Two mirror-image plates make the shin of a toy spider's leg; please design the left one. Origin is the knee axis, x runs to the ankle, z is measured from the leg's middle plane.

- Knee (0, 0): a pin 6 mm in diameter with flats 5.1 mm apart, running at 55° to x. It must not turn in the plate.
- Drive rod (31.5, 0): an 8.0 mm trunnion turns here.
- Ankle (56, 0): a 5.0 mm split peg, whose barbs latch at z = 7.4.
- Foot: it swings below z = 3.1. Its lug, 3 mm wide and 7.2 mm long from the ankle axis, stands 220° round from the toe. The plate must stop it at 24° and 75° of bend, which takes the toe from x toward -y.
- Two armour shells slide over the back edge and need catches at their windows' lower edges: (12.4, 0) to (21.9, -1.9) and (32.5, -4) to (46.6, -3.2). Inside the shells, z is at most 5.22; their walls widen toward the mouth and stand at about 5.37 at the catches.

The rod pushes with about 2 N. 360,000 a year.

The space between the foot at 3.1 mm and the armour at 5.22 mm leaves a flat plate 2 mm thick, from z = 3.2 to 5.2. ABS is stiff enough for 2 N and springs enough for the catches. It is injection moulded lying flat, with no slides.

Two windows lighten the plate. Material stays where pins load it: a 12 mm round surrounds the 8.2 mm trunnion bore, leaving 1.9 mm of wall. At the ankle, a ring 8 mm in diameter rises to z = 7.2, which lengthens the 5.2 mm bore and leaves 0.2 mm behind the barbs. The knee hole copies the pin's flats with 0.15 mm of play, so the pin is keyed.

On the inner face two blocks, 2.2 mm high, meet the foot's lug at either end of its swing. On the outer face two ramped lugs, about 0.7 mm high, spring into the armour's windows, 0.15 mm inside their edges.

CAD program (FreeCAD, mm):

```python
"""Shin plate left."""

import FreeCAD as App
import Part
from FreeCAD import Vector

CLOSE_PLAY = 0.15  # of the knee pin in its hole, and behind the armour's catches
BREAK = 0.2  # chamfer on the rim of the ankle's ring
PEG_BORE = 5.2
PIN_STEP_D = 6  # the knee pin's diameter in the plate
KNEE_FLATS = 5.1
KNEE_PIN_ANGLE = -35
EYE_R = 4.8
RING_D = 8
SHIN, SHIN_PIVOT = 56, 31.5
SHIN_Z, ANKLE_RING_Z = (3.2, 5.2), 7.2
SHIN_BACK = [(8, 9.4), (18, 10.1), (31, 8.9), (52, 6.7)]  # the edge that the armour sits on
SHIN_FRAME = [(-1, 4.6), *SHIN_BACK, (57, 4.7), (SHIN, -4.7), (SHIN_PIVOT, -6), (6, -3.5), (0, -3.5)]
SHIN_WINDOWS = ([(3.4, 4.3), (8.5, 7.7), (17.5, 8.2), (26.5, 7.2), (26.5, -3), (22, -0.3), (12.5, 1.6), (9.5, -1.4), (4, -1)],
                [(34, 6.4), (48.3, 4.9), (48.3, -1.8), (34, -2.5)])
TRUNNION_BORE, TRUNNION_RING_D = 8.2, 12
KNEE_WINDOW = [(12.4, 0), (21.9, -1.9), (12, 8), (5.6, 7.8)]  # its first edge is the catch
WINDOW_R = 0.5
CALF_WINDOW = [(32.5, -4), (46.6, -3.2), (47.8, 4.6), (31, 6)]
CATCH = (0.5, 1.4)  # the lugs' hold on the armour, to which the gap under it is added for their height, and the reach of their ramp
STOP_R, STOP_WIDTH, STOP_ANGLE, STOP_HEIGHT = 7.2, 3, 220, 2.2  # the foot's stop lug, its angle from the toe, and the blocks that it meets
ANKLE_RANGE = (24, 75)

UP = Vector(0, 0, 1)


def face(points):
    """A face through 3D points."""
    return Part.Face(Part.makePolygon(points + points[:1]))


def outline(points, z):
    """A level face through the points."""
    return face([Vector(x, y, z) for x, y in points])


def flatted(diameter, flats, height, grow=0):
    """A round bar with two flats, on its +y and -y sides."""
    width = diameter + 1
    bar = Part.makeCylinder((diameter + grow) / 2, height)
    return bar.common(Part.makeBox(width, flats + grow, height, Vector(-width / 2, -(flats + grow) / 2, 0)))


def turned(profile):
    """A solid of revolution about z, from (radius, z) points."""
    return face([Vector(r, 0, z) for r, z in profile]).revolve(Vector(0, 0, 0), UP, 360)


def peg_bore(z0, z1):
    """The hole for a snap peg, with a lead-in at z0."""
    r = PEG_BORE / 2
    return turned([(0, z0), (r + 0.4, z0), (r, z0 + 0.4), (r, z1), (0, z1)])


def eye_ring(foot, top):
    """The ring that stands on an eye."""
    return turned([(0, foot), (RING_D / 2, foot), (RING_D / 2, top - BREAK), (RING_D / 2 - BREAK, top), (0, top)])


def armour_catch(window):
    """A ramped lug on the shin plate that springs in behind the lower edge of an armour's window."""
    corner, end = Vector(*window[0], SHIN_Z[1]), Vector(*window[1], SHIN_Z[1])
    start = corner + (end - corner) * 0.25
    height, ramp = CATCH[0] + 0.18, CATCH[1]
    across = UP.cross(end - start)
    across.normalize()
    section = face([start + across * a + UP * b for a, b in [(0, 0), (ramp, 0), (0.5, height), (0, height)]])
    lug = section.extrude(end - start)
    # The window with its rounded corners, less the play all round
    opening = outline(window, SHIN_Z[1]).makeOffset2D(-WINDOW_R, join=2).makeOffset2D(WINDOW_R - CLOSE_PLAY, join=0)
    return lug.common(opening.extrude(UP))


inner, outer = SHIN_Z
thickness = outer - inner
plate = outline(SHIN_FRAME, inner).extrude(UP * thickness)
for window in SHIN_WINDOWS:
    plate = plate.cut(outline(window, inner).extrude(UP * thickness))
plate = plate.multiFuse([
    Part.makeCylinder(EYE_R, thickness, Vector(0, 0, inner)),
    Part.makeCylinder(EYE_R, thickness, Vector(SHIN, 0, inner)),
    Part.makeCylinder(TRUNNION_RING_D / 2, thickness, Vector(SHIN_PIVOT, 0, inner)),
]).removeSplitter()
plate = plate.multiFuse([armour_catch(KNEE_WINDOW), armour_catch(CALF_WINDOW)]).removeSplitter()

# Two blocks meet the foot's lug at the ends of the ankle's swing
frame = outline(SHIN_FRAME, inner - STOP_HEIGHT).extrude(UP * STOP_HEIGHT)
blocks = []
for bend, side in zip(ANKLE_RANGE, (1, -1)):
    near = STOP_WIDTH / 2 if side > 0 else -STOP_WIDTH / 2 - 4
    block = Part.makeBox(STOP_R + 1.4 - EYE_R - 0.3, 4, STOP_HEIGHT, Vector(EYE_R + 0.3, near, inner - STOP_HEIGHT))
    block.rotate(Vector(0, 0, 0), UP, STOP_ANGLE - bend)
    block.translate(Vector(SHIN, 0, 0))
    blocks.append(block.common(frame))
plate = plate.multiFuse(blocks).removeSplitter()

plate = plate.cut(Part.makeCylinder(TRUNNION_BORE / 2, thickness + 1, Vector(SHIN_PIVOT, 0, inner)))
knee_hole = flatted(PIN_STEP_D, KNEE_FLATS, outer, CLOSE_PLAY)
plate = plate.cut(knee_hole.rotated(Vector(0, 0, 0), UP, KNEE_PIN_ANGLE + 90))
ankle = Vector(SHIN, 0, 0)
plate = plate.fuse(eye_ring(outer, ANKLE_RING_Z).translated(ankle))
plate = plate.cut(peg_bore(inner, ANKLE_RING_Z).translated(ankle))

result = plate.removeSplitter()
Part.show(result)
```
